Between the fixed and the turning half of a powered elbow joint is an open ring-shaped gap. Something must keep sweat, dust and wiping fluid out of it.
- The turning half offers a flat seat 78 mm across, round a centring rim of 74.7 mm.
- The fixed half's flat face, 77.6 mm across, lies 1.1 mm above that seat.
- The halves turn by 120 degrees against each other, at up to 90 degrees a second. Drag should stay near 0.4 N m, since the motor has to overcome it.
- Grease may be used.
- Ten a year, replaceable when the joint is opened.

A standard lip seal needs more than 1.1 mm of height. A ring cut from soft, self-adhesive foam does not. The foam must be closed-cell: open cells would soak up sweat and wiping fluid and pass them into the joint.

The bore is 74.8 mm, so it drops over the rim and is centred by it. The outside is 77.8 mm, just inside the seat's edge. That leaves a band 1.5 mm wide, narrow enough to limit the drag.

Free thickness is 1.5 mm. In the 1.1 mm gap it is squeezed by 27 %, which keeps it touching all round if the faces run slightly out of true. The adhesive side holds to the turning half and the greased side slides on the other. The drag remains to be measured.

The part in CadQuery (millimetres):

```python
"""Joint seal."""

import cadquery as cq

JOINT_SEAL_BORE = 74.8
JOINT_SEAL_D = 77.8
JOINT_SEAL_T = 1.5

result = (
    cq.Workplane("XY")
    .circle(JOINT_SEAL_D / 2)
    .circle(JOINT_SEAL_BORE / 2)
    .extrude(JOINT_SEAL_T)
)
```
